A pyrometer beside the reactor looks at the growing wafer, and its line of sight must stay put for days. It stands on a mounting plate, and between this plate and the bench top there are 12 mm to fill. That is your part.

Datum is the middle of the screw pattern. The aluminium bench top has four Ø6.6 holes at ±70 mm across and ±82 mm in depth. The mounting plate, aluminium, 176 × 200 × 12 mm, has M6 threads over them and is pulled down from under the bench. It carries about 3 kg: a slide, centred 35 mm to the left, with bracket and pyrometer. The wafer's middle lies 308 mm to the left, and the pyrometer looks down on it at 30° to the horizontal.

Users turn the slide's micrometers by hand, and wipe the bench with alcohol. We need 100 a year.

The job is to carry the mounting plate at 12 mm without letting it rock or bend. Four spacers at the screws would do for the weight. But the slide stands between the screws, and the plate would be free over 140 × 164 mm just where hands push on it. So I fill the gap with one full plate of the same outline, 176 × 200 × 12 mm.

Flatness matters more than strength. If the stand rocked by 0.1 mm across its 140 mm, the line of sight would rise or sink at the wafer by 0.1 / 140 × 308 = 0.22 mm. As it comes in at 30°, the spot that it measures would move by 0.22 / tan 30° = 0.4 mm. Aluminium tooling plate comes flat on both faces, so only outline, edges and holes are milled. In the same metal as bench and mounting plate, it also grows with them when the room warms.

Four Ø6.6 holes let the M6 screws pass. The corners have a 2 mm radius, and the upper edge a 1 mm chamfer.

The model, in CadQuery:

```python
"""Stand base."""

import cadquery as cq

STAND_SIZE = (176, 200)
STAND_T = 12
STAND_SCREWS = (140, 164)

base = (
    cq.Workplane("XY")
    .box(*STAND_SIZE, STAND_T, centered=(True, True, False))
    .edges("|Z")
    .fillet(2)
    .faces(">Z")
    .edges()
    .chamfer(1)
    .faces(">Z")
    .workplane(origin=(0, 0, STAND_T))
    .rarray(*STAND_SCREWS, 2, 2)
    .hole(6.6)
)

result = base
```
